Two bearing rings, 88 mm apart, guide the aluminium piston body of an air cylinder in its 32 mm bore of aluminium. Each sits at an end of the body on a seat 29 mm in diameter and 12 mm long, with flats 26 mm apart, closed in by a shoulder and a piston end. The body itself is 31 mm in diameter and must never touch the bore. A sealing band 11 mm wide runs along the bore at the top, halfway between the flats, and has to pass the ring untouched. The piston moves at up to 1 m/s in greased bores, and an overhung load of 35 N m presses each ring with 400 N. 10,000 rings a year.

The ring slides on greased aluminium, so I mould it in acetal with PTFE.

It is open at the top with a gap of 13 mm, 1 mm clear of the band on each side. The gap also lets it spring onto its seat. Inner flats with 0.15 mm of play a side lie on those of the body and stop the ring from turning its end into the band.

The outside is 31.8 mm: 0.1 mm of play all round, and 0.4 mm proud of the body, which is the wear it can lose before metal touches. At 11.8 mm long it has 0.2 mm of end play. Both outer edges fall 0.3 mm over 0.8 mm, so that they ride up on the grease.

The body bears on the ring over 26 mm less the gap: 400 N over 13 × 11.8 mm is 2.6 MPa, modest for acetal.

The part in build123d (millimetres):

```python
"""Wear ring, drawn with the bore's axis along z and the top toward +x. Its flats lie on those of the piston body, and keep its gap over the sealing band."""

from build123d import *

BODY_FLATS = 26
RING_SEAT_D = 29
RING_D = 31.8
RING_L = 11.8
RING_GAP = 13
RING_FLAT_PLAY = 0.15
RING_LEAD = (0.8, 0.3)


def outline(corners, plane=Plane.XY):
    """A sketch through corners (u, v) or (u, v, radius)."""
    area = sum(a[0] * b[1] - a[1] * b[0] for a, b in zip(corners, [*corners[1:], corners[0]]))
    with BuildSketch() as sketch:
        Polygon(*[corner[:2] for corner in corners][::1 if area > 0 else -1], align=None)
        for u, v, *radius in corners:
            if radius:
                fillet(sketch.vertices().sort_by_distance((u, v, 0))[0], radius[0])
    return plane * sketch.sketch.faces()[0]


outer, end, (run, rise) = RING_D / 2, RING_L / 2, RING_LEAD
with BuildPart() as ring:
    revolve(outline([(0, -end), (outer - rise, -end), (outer, run - end), (outer, end - run), (outer - rise, end), (0, end)], Plane.XZ), Axis.Z)
    with BuildSketch():
        Circle(RING_SEAT_D / 2)
        Rectangle(RING_D, BODY_FLATS + 2 * RING_FLAT_PLAY, mode=Mode.INTERSECT)
    extrude(amount=end, both=True, mode=Mode.SUBTRACT)
    with Locations((outer, 0)):
        Box(outer, RING_GAP, RING_L, mode=Mode.SUBTRACT)

result = ring.part
```
